In a toy's lift drive, an idler turns steadily at about 9 rpm. This part makes half turns with rests out of that motion and passes them to a crank through a slipping clutch. Measure from its shaft's axis and from its face toward the crank.

- Shaft: 3 mm steel.
- Idler: axis 14 mm away; six 20 degree teeth of module 1 on a 14 mm pitch circle, then a plain rim of radius 7 over 168 degrees. Both reach from 0.3 ahead of the face to 3.1 behind it.
- During each rest the rim must lock this part. The idler's axis then lies 144 or 324 degrees counter-clockwise from the crank's dogs, seen from the crank.
- Crank: two opposite dogs, 0.9 high, within 6.8 across; wedges of 66 degrees at the foot and 26 at the crest.
- A 29 N spring, 6 across, pushes from behind.
- Slip at about 0.22 N·m, still in mesh.
- 200,000 a year.

One idler turn must give half a turn here, so both share a 14-tooth pitch circle and run 1 to 1 while the sector bears. At two opposite places I join a pair of neighbouring teeth and hollow them to a radius of 7.1 mm. The idler's 7 mm rim runs in there with 0.1 mm of play and blocks the gear. Ten whole teeth remain.

The gear is 3.7 mm wide. It overlaps the sector by 3.1 mm, and still by 2.2 mm when it backs off the dogs. Slipping, a tooth carries 0.22 N·m / 7 mm = 31 N, alone up to 1.3 mm above its root. A sharp root would be 1.34 mm thick: 6 x 31 x 1.3 / (2.2 x 1.34²) = 61 MPa, too near acetal's yield of about 65 MPa for a sharp corner. So I round the tooth roots to a radius of 0.3 mm. The section that counts is then 1.48 mm thick and 1.25 mm below the force: 6 x 31 x 1.25 / (2.2 x 1.48²) = 48 MPa, which acetal bears for a moment.

The seats follow the dogs with 0.03 mm to spare. The bore is 3.15 mm, so that the gear can slide and slip on its shaft. Teeth, hollows and seats all draw along the axis, so it is moulded without slides.

The model, in FreeCAD:

```python
"""Clutch gear. Two pairs of its teeth are joined and hollowed to the sector's rim; they face the idler at the crank's dead centres.
The shaft's axis is z, the face toward the crank lies at z = 4.7, and the crank's dogs lie along x."""

import math
import FreeCAD as App
import Part
from FreeCAD import Vector

MODULE = 0.5
WORM_WHEEL, WORM_PINION, IDLER = 36, 10, 39
SECTOR_MODULE = 1
CLUTCH_GEAR = 14
SECTOR_BACKLASH = 0.14
ROOT_R = 0.3  # at the tooth roots, which bear the clutch's slip
RIM_R = 7
RIM_PLAY = 0.1
WORM_D = 5
WORM_Y = 60.5
SHAFT_Z = 22
CRANK, CRANK_SHAFT_D, CRANK_HUB_D = (43, 39.2), 3, 7
CLUTCH_X = (1, 4.7)
DOGS, DOG_H, DOG_ANGLES = 2, 0.9, (33, 13)  # two, so that a slip keeps the dwells at the dead centres; half angles at foot and crest give flanks of 45 degrees
HINGE, LIFT = (23, 59), 90
THROW = 10
ORIGIN, Z = Vector(0, 0, 0), Vector(0, 0, 1)


def rounds(d, centres, start, end):
    return [Part.makeCylinder(d / 2, end - start, Vector(c[0], c[1], start)) for c in centres]


def bearing(a, b):
    return math.degrees(math.atan2(b[1] - a[1], b[0] - a[0]))


def polar(centre, radius, angle):
    return centre[0] + radius * math.cos(math.radians(angle)), centre[1] + radius * math.sin(math.radians(angle))


def swung(point, centre, angle):
    return polar(centre, math.dist(point, centre), bearing(centre, point) + angle)


def meet(a, ra, b, rb, side):
    """Where a link of length ra from a meets one of length rb from b: left of a to b for side 1, right for -1."""
    d = math.dist(a, b)
    return polar(a, ra, bearing(a, b) + side * math.degrees(math.acos((d * d + ra * ra - rb * rb) / (2 * d * ra))))


ROCKER = THROW / math.sin(math.radians(LIFT / 2))
ROD_L = math.sqrt(math.dist(HINGE, CRANK) ** 2 - ROCKER ** 2 + THROW ** 2)
ROCKER_PIN = meet(HINGE, ROCKER, CRANK, ROD_L - THROW, -1)
ROCKER_UP = swung(ROCKER_PIN, HINGE, -LIFT)
CRANK_ANGLE = bearing(CRANK, ROCKER_UP)
WORM_AXLE = (WORM_Y, SHAFT_Z + (WORM_D + MODULE * WORM_WHEEL) / 2)
SECTOR_CENTRES = SECTOR_MODULE * CLUTCH_GEAR
IDLER_AXLE = meet(CRANK, SECTOR_CENTRES, WORM_AXLE, MODULE * (WORM_PINION + IDLER) / 2, -1)


def teeth(count, shift=0, backlash=0.07, module=MODULE):
    """Involute teeth of 20 degrees; the first points along x."""
    pressure, pitch = math.radians(20), module * count / 2
    base, tip, root = pitch * math.cos(pressure), pitch + module * (1 + shift), pitch - module * (1.25 - shift)
    low = max(base, root)

    def half(r):
        angle = math.acos(min(base / r, 1))
        return math.degrees((module * (math.pi / 2 + 2 * shift * math.tan(pressure)) - backlash) / 2 / pitch + math.tan(pressure) - pressure - math.tan(angle) + angle)

    def at(r, angle):
        return Vector(*polar((0, 0), r, angle), 0)

    edges = []
    for middle in (360 * k / count for k in range(count)):
        rise, fall = [[at(r, middle + side * half(r)) for r in (low, (low + tip) / 2, tip)] for side in (-1, 1)]
        foot, end = at(root, middle - half(low)), at(root, middle + half(low))
        if root < base:
            edges.append(Part.LineSegment(foot, rise[0]).toShape())
        edges.append(Part.Arc(*rise).toShape())
        edges.append(Part.LineSegment(rise[2], fall[2]).toShape())
        edges.append(Part.Arc(*fall[::-1]).toShape())
        if root < base:
            edges.append(Part.LineSegment(fall[0], end).toShape())
        edges.append(Part.LineSegment(end, at(root, middle + 360 / count - half(low))).toShape())
    return Part.Face(Part.Wire(edges))


def fan(radius, middle, angle, start, end):
    """A slice of a disc, of less than half a turn."""
    return Part.makeCylinder(radius, end - start, Vector(0, 0, start), Z, angle).rotated(ORIGIN, Z, middle - angle / 2)


def coarse_teeth():
    """The full row of the sector and of the clutch gear, with a gap along x."""
    return teeth(CLUTCH_GEAR, 0, SECTOR_BACKLASH, SECTOR_MODULE).rotated(ORIGIN, Z, 180 / CLUTCH_GEAR)


def dogs(grow):
    """The clutch's sloping teeth, from the crank's hub into the gear's face; their flanks point at the axis."""
    face = CLUTCH_X[1]
    foot, crest = [math.tan(math.radians(angle)) for angle in DOG_ANGLES]
    flanks = []
    for r in (1, 4):
        points = [(-r * crest - grow, face - DOG_H - grow), (r * crest + grow, face - DOG_H - grow), (r * foot + grow, face), (-r * foot - grow, face)]
        flanks.append(Part.makePolygon([Vector(r, y, z) for y, z in points + points[:1]]))
    tooth = Part.makeLoft(flanks, True, True)
    hub = Part.makeCylinder((CRANK_HUB_D - 0.2 + 8 * grow) / 2, face)
    return [tooth.rotated(ORIGIN, Z, 360 * k / DOGS).common(hub) for k in range(DOGS)]


hollows = [bearing(CRANK, IDLER_AXLE) - CRANK_ANGLE + turn for turn in (0, 180)]
shoes = [fan(SECTOR_MODULE * (CLUTCH_GEAR / 2 + 0.9), angle, 360 / CLUTCH_GEAR, *CLUTCH_X) for angle in hollows]

row = coarse_teeth().rotated(ORIGIN, Z, hollows[0]).translated(Vector(0, 0, CLUTCH_X[0]))
row = row.extrude(Vector(0, 0, CLUTCH_X[1] - CLUTCH_X[0]))
corners = [
    e for e in row.Edges
    if e.BoundBox.ZLength > 1 and math.hypot(e.CenterOfMass.x, e.CenterOfMass.y) < SECTOR_MODULE * (CLUTCH_GEAR / 2 - 1)
]
row = row.makeFillet(ROOT_R, corners)

gear = row.fuse(shoes).removeSplitter()
gear = gear.cut(rounds(2 * (RIM_R + RIM_PLAY), [polar((0, 0), SECTOR_CENTRES, angle) for angle in hollows], *CLUTCH_X))
gear = gear.cut(dogs(0.03))
gear = gear.cut(rounds(CRANK_SHAFT_D + 0.15, [(0, 0)], *CLUTCH_X))

result = gear
Part.show(result)
```
